- Joins the piston of an air cylinder to its front plate. Stroke 40 mm at up to 500 mm/s.
- Datum: the piston's front face, where the rod bears. Forward is positive.
- Piston: 12 mm seat, 5.8 mm deep, with an O-ring 12 x 1.5 between -2 and -4 mm. An M8 screw comes through from behind and ends at 5 mm.
- Front plate: rear face at 70.7 mm; a 16.2 mm seat ends at 72.2 mm. An M8 screw from the front reaches back to 59.4 mm.
- Retracted, the cover spans 42 to 59 mm, with a 16 mm plain bush and a lip seal that is fitted over the rod's front end.
- Both screws are tightened to 12 N·m, and the rod must be held meanwhile. Its front end can be reached between cover and plate.
- Loads: 3,117 N thrust; 6.1 kN either way when the tool stops hard.
- 1,500 a year, greased for life, with some damp from the air.

A seal lip runs on this rod for life, so it is stainless 303, turned and tapped from each end, then ground and polished to 15.96 mm. That leaves 0.04 mm play in the bush.

The rear spigot, 11.96 mm across and 5.5 mm long, centres the piston and stops short of the seat's floor, so the shoulder takes the thrust. Both ends have 30° lead-ins for the seals that pass over them.

Two flats, 13 mm across, hold the rod against the screws. They cover the last 8 mm and run out in 30° ramps that spare the seal lip during fitting. The ramps end 2.6 mm ahead of the cover, so the flats never enter the seal in service.

The weakest section is the spigot round its thread, about 62 mm². The screw's preload, 12/(0.2 x 0.008) = 7.5 kN, makes at most 121 MPa there. The holes are tapped 18 mm deep from each end, past the screw tips. Overall length is 77.7 mm.

The model, in FreeCAD:

```python
"""Piston rod. z = 0 is the spigot's rear end, 5.5 mm behind the brief's datum; +z is forward."""

from math import radians, tan
import FreeCAD as App
import Part
from FreeCAD import Vector

LEAD = 0.5  # lead-in of seats and spigots
SEAL_LEAD_ANGLE = 30  # lead-in that a seal passes
SEAL_LEAD_RUN = 1 / tan(radians(SEAL_LEAD_ANGLE))  # its length for each millimetre of rise
SEAL_LEAD_LENGTH = LEAD * SEAL_LEAD_RUN
RUNNING_PLAY = 0.04  # off the diameters of rod and spigot
TAP_DRILL = {6: 5, 8: 6.8, 10: 8.5}
DRILL_POINT = 140
LENGTH = 79
FLOOR = 6
ROD_D = 16
BUFFER_T = 6
BUFFER_PROUD = 2  # the hardest rated blow takes 1.4 of it
POCKET_DEPTH = BUFFER_T - BUFFER_PROUD
HOLDER_FLANGE_T = 1.5
PISTON_T = 10.8  # of the rim
PISTON_H = PISTON_T + POCKET_DEPTH  # over the nose
SPIGOT_D = 12
SPIGOT_LENGTH = 5.5
ROD_THREAD = 8
ROD_TAP_DEPTH = 18  # to the tap's tip, at both ends
ROD_DRILL_DEPTH = 22
GAP = 16  # from the body, retracted
ROD_SEAT_DEPTH = 1.5
# Places along the axis, HOLDER_Z to ROD_END_Z, count from the rear face of the cylinder's body, not from the model's z = 0
HOLDER_Z = FLOOR + BUFFER_PROUD
PISTON_Z = HOLDER_Z + HOLDER_FLANGE_T
SHOULDER_Z = PISTON_Z + PISTON_H
PLATE_Z = LENGTH + GAP
ROD_END_Z = PLATE_Z + ROD_SEAT_DEPTH
ROD_LENGTH = ROD_END_Z - SHOULDER_Z + SPIGOT_LENGTH
FLATS = 13  # spanner size
FLATS_LENGTH = 8  # they run out in ramps for the lips of the rod seal

ORIGIN, AXIS = Vector(0, 0, 0), Vector(0, 0, 1)


def half_section(*points):
    """Half of a round piece's section, through (diameter, z) points."""
    corners = [Vector(d / 2, 0, z) for d, z in points]
    return Part.Face(Part.makePolygon(corners + corners[:1]))


def mouth(thread):
    """Diameter of the countersink at a tapped hole."""
    return thread + 0.4


def point_length(d):
    return d / 2 / tan(radians(DRILL_POINT / 2))


def tapped_end(thread, z, way):
    """Section of the blind tapped hole in a rod's end at z; way is +1 or -1 into the rod."""
    core = TAP_DRILL[thread]
    steps = [(0, 0), (mouth(thread), 0), (thread, (mouth(thread) - thread) / 2), (thread, ROD_TAP_DEPTH),
             (core, ROD_TAP_DEPTH), (core, ROD_DRILL_DEPTH), (0, ROD_DRILL_DEPTH + point_length(core))]
    return half_section(*[(d, z + way * depth) for d, depth in steps])


rod, spigot = ROD_D - RUNNING_PLAY, SPIGOT_D - RUNNING_PLAY
piston_rod = half_section((0, 0), (spigot - 2 * LEAD, 0), (spigot, SEAL_LEAD_LENGTH), (spigot, SPIGOT_LENGTH), (rod, SPIGOT_LENGTH),
                          (rod, ROD_LENGTH - SEAL_LEAD_LENGTH), (rod - 2 * LEAD, ROD_LENGTH), (0, ROD_LENGTH)).revolve(ORIGIN, AXIS, 360)
piston_rod = piston_rod.cut(tapped_end(ROD_THREAD, 0, 1).revolve(ORIGIN, AXIS, 360))
piston_rod = piston_rod.cut(tapped_end(ROD_THREAD, ROD_LENGTH, -1).revolve(ORIGIN, AXIS, 360))

flats_end, rise = ROD_LENGTH - FLATS_LENGTH, ROD_D - FLATS
corners = [Vector(x, -ROD_D, z) for x, z in [
    (FLATS / 2, ROD_LENGTH), (FLATS / 2, flats_end), (FLATS / 2 + rise, flats_end - rise * SEAL_LEAD_RUN),
    (FLATS / 2 + rise, ROD_LENGTH)]]
flat = Part.Face(Part.makePolygon(corners + corners[:1])).extrude(Vector(0, 2 * ROD_D, 0))
piston_rod = piston_rod.cut(flat).cut(flat.mirror(ORIGIN, Vector(1, 0, 0)))

result = piston_rod
Part.show(result)
```
